Two pairs of angular-contact bearings carry a robot's wrist on one long shaft. A part between the pairs keeps their inner rings apart.

- Shaft: Ø45.01, ground.
- Bearings: 45 × 75 × 16. The inner rings' shoulders are Ø57.6; beyond that diameter come the balls and the outer rings.
- The outer rings of the two pairs rest on circlips in the hub, with 72 mm between the rings.
- A nut on the shaft clamps all inner rings and this part in one stack, with about 20 kN.
- The bearings' preload depends on this part, and must come out the same after a bearing change.
- Greased and sealed in; 200 a year.

Preload is the difference between two lengths: 72 mm between the outer rings, and the length of this spacer between the inner ones. A few hundredths of a millimetre matter, so the spacer is turned from C45 tube to 72.3 mm and then ground to length, nominally 72 mm, with parallel ends. It goes back in when bearings are changed. The preload then comes out the same only if old and new bearings are universally matched and of one preload class: the offset between the faces of their rings counts as much as the spacer's length. The bearings are specified only as 7009, which promises neither, so this need is not yet met: the order must name both, from the first set on.

The bore is 45.2 mm. It slides over the ground shaft without scoring it, and leaves the centring to the bearings.

The outside is 53 mm, so the ends bear only on the inner rings, 2.3 mm inside the edge of their shoulders. The ring section is 602 mm², and 20 kN loads it with 33 MPa, which shortens it by about 0.01 mm. Edges are broken by 0.5 mm to keep burrs off the bearing faces.

CAD program (CadQuery, mm):

```python
"""Wrist spacer."""

import cadquery as cq

WRIST_BEARING = (45, 75, 16)
PIVOT_SEAL = (55, 80, 8)
NOSE_HUB_L = 156
WRIST_SPACER_L = NOSE_HUB_L - 2 * PIVOT_SEAL[2] - 4 * WRIST_BEARING[2] - 4

result = (
    cq.Workplane("XY")
    .circle((PIVOT_SEAL[0] - 2) / 2)
    .circle((WRIST_BEARING[0] + 0.2) / 2)
    .extrude(WRIST_SPACER_L)  # ground to length: it sets the preload
    .faces("<Z or >Z")
    .edges()
    .chamfer(0.5)
)
```
